A picking robot's forearm joins two hinges whose axes are 980 mm apart, and this part is the length between their end fittings. Each fitting has a socket whose floor lies 60 mm from the hinge's axis and whose mouth lies 115 mm from it; the socket is 68 mm outside and will be bored to suit. The hinges hold both ends square, and a side push of 100 N at one end may shift it by 1 mm at most against the other; 300 are needed a year, at low cost, and their weight moves with every pick.

Side stiffness sizes this part. With both ends held square, a tube gives F L³ / 12 E I. In aluminium, a 35 x 2.5 mm tube would give 1.5 mm over the 750 mm between the sockets alone. A 60 x 4 mm tube gives 0.41 mm even over the full 980 mm, and the 68 mm sockets still keep a wall of almost 4 mm around it.

Drawn 6061-T6 is a stock size and is simply sawn to length, then polished. Carbon fibre would save part of the 1.6 kg, but at a price that the stiffness doesn't call for.

The tube is 859 mm long, which leaves 0.5 mm to each socket's floor. A bonding jig can then set the distance between the hinges, and the saw cut needn't be exact. Each end stands 54.5 mm in its socket and offers about 10,000 mm² for epoxy. There are no holes, so nothing weakens the tube where it leaves the sockets.

The part in CadQuery (millimetres):

```python
"""Forearm tube."""

import cadquery as cq

FOREARM_LENGTH = 980
TUBE_GAP = 0.5  # at each end of a tube, so that the bonding jig sets a link's centres, not the saw
FOREARM_TUBE = (60, 4)
FOREARM_SOCKET = (68, 60, 115)
tube = FOREARM_TUBE
centres = FOREARM_LENGTH
socket = FOREARM_SOCKET

result = (
    cq.Workplane("YZ")
    .workplane(offset=socket[1] + TUBE_GAP)
    .circle(tube[0] / 2)
    .circle(tube[0] / 2 - tube[1])
    .extrude(centres - 2 * (socket[1] + TUBE_GAP))
)
```
